Two crossed nipper jaws must stay together as a unit when their pivot pin is pulled out, and their cutting edges must stay in one plane. Design what joins them.

Heights are from the face where the hubs touch.
- Lower jaw: hub 3.44 mm thick, 6 mm H6 bore, countersunk at 90° to 7.2 mm on its outer face and chamfered 0.3 mm where the hubs touch. This jaw may be fixed to the part.
- Upper jaw: 8 mm H6 bore, 2.395 mm long, ending in a recess 11.9 mm across and 1.05 mm deep, with a 0.3 mm chamfer on the bore at the recess floor. This jaw must swing 12° against the lower one.
- Pivot pin: 3.98 mm, passing right through.
- Nothing may stand out of either jaw.
- End play of the upper jaw: about 0.01 mm.
- Load: 450 N from jaw to jaw, across the axis, at a stall.
- Greased, 120 swings a minute, 1,500 a year.

The pin has to pass through, so this is a hollow shoulder rivet. One end must be hard to run in, the other soft enough to flare. 16MnCr5 allows both: the part is turned, case-hardened only where it runs, softened again at the tail's end by induction while the journal is kept cool, and ground. Without that softening the quench would leave even the uncased tail at about 40 HRC, too hard to widen by 20%.

The upper jaw swings on a 7.98 mm journal under an 11.5 mm flange. The flange is 1 mm thick and lies 0.05 mm below the jaw's face. From shoulder to flange the journal is ground to 2.405 mm, 0.01 mm longer than the hub that it carries. These two ground lengths set the end play, however hard the tail is flared.

The 6.015 mm tail is pressed into the lower jaw up to the shoulder, then flared to 7.2 mm in the countersink, flush with the face. Around the 4 mm bore its wall is 1 mm, which gives 15.8 mm² and a shear stress of 450 / 15.8 = 28 MPa. Chamfers of 0.3 mm at both ends of the bore lead the pin in.

CAD program (FreeCAD, mm):

```python
"""Hollow rivet. Hollow shoulder rivet. Its tail is flared into the lower jaw; the upper jaw turns under its flange, whose height over the shoulder sets the end play."""

import FreeCAD as App
import Part
from FreeCAD import Vector

SLOT_W = 7
JAW_T = SLOT_W - 0.1
LAP_PLAY = 0.01  # all the end play of the riveted pair, so that the edges stay within 0.02 of one plane
PIN_HOLE_D = 4
RIVET_BORE_D = 8  # the upper jaw turns here
RIVET_D = RIVET_BORE_D - 0.02
RIVET_HOLE_D = 6  # in the lower jaw
RIVET_TAIL_D = RIVET_HOLE_D + 0.015  # pressed in up to its shoulder, then flared
FLANGE_D, FLANGE_T, FLANGE_SUNK = 11.5, 1, 0.05
RECESS_Z = JAW_T / 2 - FLANGE_SUNK - FLANGE_T
FLARE_D, RIVET_LEAD = 7.2, 0.3
flared = True

top = RECESS_Z + FLANGE_T
flare = (FLARE_D - RIVET_TAIL_D) / 2
spare = flare ** 2 * (RIVET_TAIL_D / 2 + flare / 3) / ((RIVET_TAIL_D / 2) ** 2 - (PIN_HOLE_D / 2) ** 2)  # tube that fills the flare
end = -JAW_T / 2 - (0 if flared else spare)
tail = [(RIVET_TAIL_D / 2, end + flare), (FLARE_D / 2, end)] if flared else [(RIVET_TAIL_D / 2, end)]
section = [
    (PIN_HOLE_D / 2, top - RIVET_LEAD), (PIN_HOLE_D / 2 + RIVET_LEAD, top),
    (FLANGE_D / 2, top), (FLANGE_D / 2, RECESS_Z), (RIVET_D / 2, RECESS_Z),
    (RIVET_D / 2, -LAP_PLAY / 2), (RIVET_TAIL_D / 2, -LAP_PLAY / 2), *tail,
    (PIN_HOLE_D / 2 + RIVET_LEAD, end), (PIN_HOLE_D / 2, end + RIVET_LEAD),
]
points = [Vector(x, 0, z) for x, z in section]
face = Part.Face(Part.makePolygon(points + points[:1]))
rivet = face.revolve(Vector(0, 0, 0), Vector(0, 0, 1), 360)

result = rivet
Part.show(result)
```
